Spray nozzle at the end of a shower toilet's wand. The user pulls it off by hand to clean it.

Requirements:
- Fits a stainless tube, 12 mm outside and 11 mm inside, with a 3 mm hole 8.5 mm from the end, in its right side as seen from in front of the tip. The hole may be used to hold the tip and set its angle.
- Seals on an 8.5 × 1.5 mm O-ring; the pump gives 0.7 bar at most.
- Ahead of the tube it may be 16 mm long, and it must draw back through a 12.4 mm bore.
- The tube slopes 20° down towards the tip. The spray must rise forwards at 50° to the horizontal.
- 0.3 to 0.6 l/min, leaving at 2 to 7 m/s.
- Warm water, limescale and descaler.
- 30,000 a year.

Flow and speed settle the holes. Three jets of 0.9 mm have 1.9 mm² between them, so 0.3 to 0.6 l/min leaves at 2.6 to 5.2 m/s. They are drilled in a jig after moulding, square to a face inclined 20° to the wand. With the tube's own slope, that makes them rise at 50°.

Polypropylene resists descaler and bends repeatedly, which the catch needs. A spigot 10.9 mm across enters the tube by 20 mm, with the O-ring's groove 4 mm from its end. Nearer the front, slots free a tongue 1.25 mm thick. Its button springs into the tube's hole, stays within the tube's outside, and holds both angle and position. Pressing it to just over 0.5 mm below the tube's outside releases the tip. Through a 3 mm hole that is too deep for a fingertip, and takes the corner of a nail or a pen.

The waterway is a blind bore, 4.4 mm at its mouth, drawn on a single slide. The O-ring passes the tube's hole on the way in, so that edge must be deburred.

The model, in CadQuery:

```python
"""Wand tip. A button on a tongue keys it in the tube's hole; pressed in, it lets the tip come off for cleaning.

y runs back along the tube from the tip's front end, so the tube's end is at y = 16; z points up, square to the tube.
"""

import math

import cadquery as cq

TUBE_D = 12
TUBE_WALL = 0.5
TIP_L = 16
SPIGOTS = (20, 12)
SEAL_AT = 4
BUTTON_AT = 8.5
TILT = math.radians(20)
JET_FACE = cq.Plane(origin=(0, 5, 4), xDir=(1, 0, 0), normal=(0, -math.sin(TILT), math.cos(TILT)))
JETS, JET_D = [(-0.9, -0.5), (0.9, -0.5), (0, 1.1)], 0.9  # with the tube's slope of 20 degrees, the jets rise at 50


def turned(*profile, start=0):
    """A profile of (radius, y) about the y axis."""
    return (
        cq.Workplane("XY", origin=(0, start, 0))
        .polyline(profile)
        .close()
        .revolve(360, (0, 0, 0), (0, 1, 0))
    )


def spigot(length, r):
    """Enters the tube along y, with a groove for an 8.5 x 1.5 O-ring."""
    z = length - SEAL_AT
    return turned(
        (0, 0), (r, 0),
        (r, z - 1.1), (4.3, z - 1), (4.3, z + 1), (r, z + 1.1),
        (r, length - 1), (r - 0.5, length), (0, length),
        start=TIP_L,
    )


def tip_bore():
    end = TIP_L + SPIGOTS[0]
    inner_r = 2.2 - (end - 2.2) * math.tan(math.radians(0.5))
    return turned((0, 2.2), (inner_r, 2.2), (2.2, end), (0, end))


def slot_patch(x0, x1, y0, y1):
    """Half of a slot, from the underside up to the middle, where it has its nominal size."""
    depth = TUBE_D / 2
    grow = 2 * depth * math.tan(math.radians(0.5))
    return (
        cq.Workplane("XY", origin=((x0 + x1) / 2, (y0 + y1) / 2, -depth))
        .rect(x1 - x0 + grow, y1 - y0 + grow)
        .extrude(depth, taper=0.5)
    )


r, y = TUBE_D / 2 - TUBE_WALL - 0.05, TIP_L + BUTTON_AT

# The slot frees the tongue and widens towards both sides
slot = slot_patch(3.2, 4.2, TIP_L + 0.5, y + 3.5).union(slot_patch(3.2, TUBE_D, y + 2.5, y + 3.5))
slot = slot.union(slot.mirror("XY"))

button = (
    cq.Workplane("XY")
    .polyline([(r - 0.5, y - 1.1), (r + 0.5, y - 1.1), (r + 0.5, y - 0.3), (r - 0.5, y + 1.5)])
    .close()
    .extrude(0.9, both=True)
)

jets = cq.Workplane(JET_FACE).workplane(offset=-4).pushPoints(JETS).circle(JET_D / 2).extrude(5)

tip = (
    turned((0, 0), (TUBE_D / 2 - 1, 0.3), (TUBE_D / 2, 1.3), (TUBE_D / 2, TIP_L), (0, TIP_L))
    .cut(cq.Workplane(JET_FACE).rect(40, 40).extrude(20))
    .union(spigot(SPIGOTS[0], r))
    .union(button)
    .cut(tip_bore())
    .cut(slot)
    .cut(jets)
)

result = tip
```
